A hydraulic cylinder extends the boom of a glass lifter. Its fixed end hangs on one pin between two lugs.

- Lugs: 12.7 mm thick, inner faces 178 mm apart, bored 20 mm.
- Cylinder eye: 177 mm wide, 20 mm bore.
- Force: 47 kN pushing, 32 kN pulling, many times a day; the eye turns only slightly.
- At each end, a cap 7 mm thick bears on the lug's outer face. It is held to the pin by an M8 countersunk screw 20 mm long, and the two caps should clamp the lugs.
- The owner's fitter must be able to draw the pin on site. With the boom in, an energy chain covers the right-hand cap; with the boom 200 mm out, both ends are free.
- Outdoors; 200 a year.

The caps can clamp the lugs only if the pin is shorter than the 203.4 mm across them. I make it 202.9 mm, 0.25 mm short at each end.

The pin is cut at two planes, where eye and lugs meet. The tapped holes reach past both planes and leave 262 mm2 of section there: 47,000 / (2 x 262) = 90 MPa. That is easy for hardened shaft steel, which is chosen for its surface: it resists wear from the eye's small movements and does not pick up in the bore.

It is ground to 19.94 mm, so that it slides through lugs and eye by hand. Both ends are tapped M8, 17 mm deep; the screws reach 13 mm in. With the caps off, one of those threads serves to pull the pin. A 1 mm chamfer at each end helps it find the far lug. There is no head or groove, so with the boom 200 mm out it goes in from either side.

The part in build123d (millimetres):

```python
"""Anchor pin."""

import math
from build123d import *

T13 = 12.7
RUN = 0.06
END_PLAY = 0.5
PITCH = {3: 0.5, 4: 0.7, 5: 0.8, 6: 1, 8: 1.25, 10: 1.5, 12: 1.75, 16: 2, 20: 2.5}
CAP_SCREW = 8
BOOM_SIZE = 178
BOOM_HALF = BOOM_SIZE / 2
Z = Vector(0, 0, 1)
CUT = Mode.SUBTRACT


def outline(*corners, bevel=False):
    """A face through corners (x, y), or (x, y, radius) where they are rounded or bevelled."""
    points, ends = [Vector(*c[:2]) for c in corners], []
    for k, corner in enumerate(corners):
        here, size = points[k], corner[2] if len(corner) > 2 else 0
        back, on = (points[k - 1] - here).normalized(), (points[(k + 1) % len(points)] - here).normalized()
        half = math.radians(back.get_angle(on) / 2)
        leg = size if bevel else size / math.tan(half)
        middle = here + (back + on).normalized() * (size / math.sin(half) - size) if size and not bevel else None
        ends.append((here + back * leg, middle, here + on * leg))
    edges = []
    for (a, middle, b), (after, _, _) in zip(ends, ends[1:] + ends[:1]):
        if (a - b).length > 1e-6:
            edges.append(Edge.make_three_point_arc(a, middle, b) if middle else Edge.make_line(a, b))
        if (b - after).length > 1e-6:
            edges.append(Edge.make_line(b, after))
    face = Face(Wire(edges))
    return face if face.normal_at().Z > 0 else -face


def half(*corners):
    """Half the section of a round piece through (diameter, z), or (diameter, z, chamfer)."""
    return Plane.XZ * outline(*[(c[0] / 2, *c[1:]) for c in corners], bevel=True)


def ring(bore, outside, z0, z1, edge=0.8):
    return half((bore, z0, edge * bool(bore)), (outside, z0, edge), (outside, z1, edge), (bore, z1, edge * bool(bore)))


def aim(point, way, across=None):
    """The place at point whose Z runs along way."""
    return Location(Plane(origin=point, z_dir=way, x_dir=across))


def tapped(size, start, way, depth):
    """A blind thread, with the tap drill three pitches deeper."""
    core, deep = round(size - PITCH[size], 1), depth + 3 * PITCH[size]
    place = aim(start, way)
    revolve(place * half((0, 0), (size, 0), (size, depth), (core, depth), (core, deep), (0, deep + 0.3 * core)), Axis(start, way), mode=CUT)


diameter = 20
fork_half = BOOM_HALF + T13

reach = fork_half - END_PLAY / 2
with BuildPart() as part:
    revolve(ring(0, diameter - RUN, -reach, reach, 1), Axis.Z)
    for side in (-1, 1):
        tapped(CAP_SCREW, (0, 0, side * reach), -side * Z, 17)

result = part.part
```
